The customer's cable, one 600 kcmil conductor of about 23 mm diameter per phase, ends in this terminal of a 400 A plug switch. It mounts on the front of a flat copper bar, 38 mm wide and 6.35 mm thick, by an M10 bolt 13 mm below the bar's square upper end; the cable arrives from behind, square to the bar's face, and is clamped on site from above. A fuse body stands 21 mm in front of the bar's face, and the bolt head needs 9 mm of that, while neighbouring phases are 115 mm away. Neither tightening the bolt nor clamping the cable may swivel the terminal; it runs in 40 °C air, and 3,000 are needed a year.

The shape is the same all the way across, so I have it extruded in 6061-T6, saw it into 36 mm lengths, then drill, tap and tin it.

An 8 mm thick tang lies on the bar. With the bolt head that makes 17 mm, inside the 21 mm before the fuse. The barrel has no such room in front, so it drops behind the tang, past the bar's end. Its shoulder is 13 mm from the bolt and rests on that square end, which stops the lug from turning.

The cable bore is 24 mm. An M16 set screw comes in from the top, through 20 mm of metal. It stands square to the M10 bolt, so its torque doesn't swivel the lug.

At the bolt hole the tang keeps (36 - 10.5) x 8 = 204 mm², or 2.0 A/mm².

The weak spot is the wall between bore and shoulder, only 2 mm at its thinnest and opposite the screw. It has to be tested at full tightening torque.

The part in CadQuery (millimetres):

```python
"""Load lug. The origin is at the bolt, on the bar's front face; Y points up and Z to the front."""

import cadquery as cq

LUG = dict(width=36, tang=8, reach=13, bore=24, hole=10.5, screw=16)  # 600 kcmil, lug M10
LUG_WAY = LUG["reach"] + 2 + LUG["bore"] / 2  # from the bolt to the cable


def lug_section(width, tang, reach):
    end = 2 * width - reach
    return [(-reach, 0), (reach, 0), (reach, tang - width), (end, tang - width), (end, tang), (-reach, tang)]


def lug(way, width, tang, reach, bore, hole, screw):
    """Its set screw stands square to its bolt, so that tightening the cable doesn't swivel it."""
    body = (
        cq.Workplane("YZ")
        .polyline(lug_section(width, tang, reach))
        .close()
        .extrude(width / 2, both=True)
        .faces(">Z")
        .workplane(origin=(0, 0, tang))
        .pushPoints([(0, 0)])
        .hole(hole)
        .pushPoints([(0, way)])
        .hole(bore)
    )
    screw_hole = cq.Workplane("XZ", origin=(0, way, tang - width / 2)).circle(screw / 2).extrude(-width)
    return body.cut(screw_hole)


result = lug(LUG_WAY, **LUG)
```
